A slim battery pack, 0.57 kg and 23 mm high, lies on the 2 mm floor of an indoor robot and is strapped down. This part stands behind it and keeps it from sliding out to the rear when another robot hits: 300 N on 12 kg gives 25 m/s², so about 14 N. Two M4 x 10 screws come up through the floor, 40 mm apart and 6 mm behind the pack's rear face. To change the pack, a student lifts it over the part and draws it rearward beneath a fixed boss 37 mm above the floor. One is needed a year.

The pack must pass between this stop and the boss: 37 - 23 leaves 14 mm, so the stop has to stay below that. Its height comes from the fastening. A screw of 10 mm through a 2 mm floor has 8 mm left, which suits a heat-set insert 8 mm long. The insert's hole is 9.5 mm deep, and 1.5 mm of roof over it makes 11 mm. The lifted pack then has about 3 mm to spare.

The block is 60 x 11 mm in plan, with 2 mm corners. Its front face stands 0.5 mm behind the pack, so the pack drops in freely. That leaves 3 mm of wall beside each 5 mm hole, ample for 14 N.

It is printed in PETG, top face down, so that the insert holes open upward and need no support.

The model, in FreeCAD:

```python
"""Battery stop. It stands on the floor's top, z = 0; y runs to the rear from the robot's own origin, and the pack's rear face lies at y = 319.25."""

import FreeCAD as App
import Part
from FreeCAD import Vector

M4_INSERT = (5, 8)
BATTERY, BATTERY_Y = (113.5, 90.5, 23), 274  # REV slim pack
STOP_SIZE = (60, 11, 11)  # the battery is lifted over it
STOP_Y = BATTERY_Y + (BATTERY[1] + STOP_SIZE[1]) / 2 + 0.5
STOP_SCREWS = [(x, STOP_Y) for x in (-20, 20)]

stop = Part.makeBox(*STOP_SIZE, Vector(-STOP_SIZE[0] / 2, STOP_Y - STOP_SIZE[1] / 2, 0))
upright = [e for e in stop.Edges if e.BoundBox.ZLength > STOP_SIZE[2] / 2]
stop = stop.makeFillet(2, upright)
for x, y in STOP_SCREWS:
    stop = stop.cut(Part.makeCylinder(M4_INSERT[0] / 2, M4_INSERT[1] + 1.5, Vector(x, y, 0)))

result = stop
Part.show(result)
```
